The deck of a 22 t transfer cart is 4400 mm long and 2000 wide, and this piece is its right-hand part, from a straight lengthwise seam to the right edge, 500 mm away. The rest of the deck is a 14 mm plate that meets it flush at the seam. Measured outward from the seam, it rests on beam webs at 0 to 6 and 194 to 200 mm, on a skirt at 419 to 425 and on a side rail that ends at 495 with corners rounded to 36 mm; near the front, where the beams stop, crosswise supports leave 410 mm free. A machine foot of 200 x 200 mm may press on it anywhere with 54 kN. It works indoors and is part of the welded frame; 60 are needed a year.

A flat top that also acts as the frame's upper flange calls for plain plate, so this is S235, laser cut, bevelled along the seam and welded in before painting.

- Thickness: 14 mm, flush with the plate across the seam. Under one 54 kN foot I estimate a peak of 150 to 185 MPa, to be proved by a load test; S235 yields at 235.
- Outline: 500 x 4400 mm. The seam edge is straight, and over most of its length it runs along the face of a beam web, which stiffens the joint. It has a 30° bevel, 12 mm deep, that leaves a 2 mm land: on square edges a MAG weld fuses about 4 mm from each side, and some 6 of the 14 mm would stay unjoined. The bevel is cut from the top, 6.9 mm wide, so the underside keeps its full width for the web. I ask the designer of the plate across the seam for the same bevel on its edge, which makes a 60° groove. This is filled from the top, the root is then welded from below, and both faces are ground flush before the web goes on.
- Edge: the plate reaches 5 mm past the side rail, which leaves a ledge for the fillet weld below.
- Corners: only the two outer ones are rounded, to 40 mm, to follow the rail's corners and leave no sharp point.

There are no holes. Nothing is serviced through the deck, and an opening would weaken the flange.

CAD program (OpenSCAD, mm):

```openscad
// Deck strip.

$fn = 96;

LENGTH = 4400;
DECK_T = 14;
DECK_R = 40;
STRIP_W = 500;
SEAM_BEVEL = [6.93, 12];  // 30 degrees, for the butt weld: in from the seam, and down from the top
END_Y = LENGTH / 2;
eps = 0.01;

// The strip's outline, with the two corners away from the seam rounded.
module outline() {
    hull() {
        for (y = [-1, 1])
            translate([-STRIP_W + DECK_R, y * (END_Y - DECK_R)])
                circle(r = DECK_R);
        translate([-DECK_R, -END_Y])
            square([DECK_R, LENGTH]);
    }
}

// The wedge cut off the seam's top edge, its slope carried on past both faces.
module seam_bevel() {
    over = eps * SEAM_BEVEL;
    rotate([90, 0, 0])
        linear_extrude(LENGTH + 2, center = true)
            polygon([
                [over[0], DECK_T + over[1]],
                [-SEAM_BEVEL[0] - over[0], DECK_T + over[1]],
                [over[0], DECK_T - SEAM_BEVEL[1] - over[1]]
            ]);
}

difference() {
    linear_extrude(DECK_T) outline();
    seam_bevel();
}
```
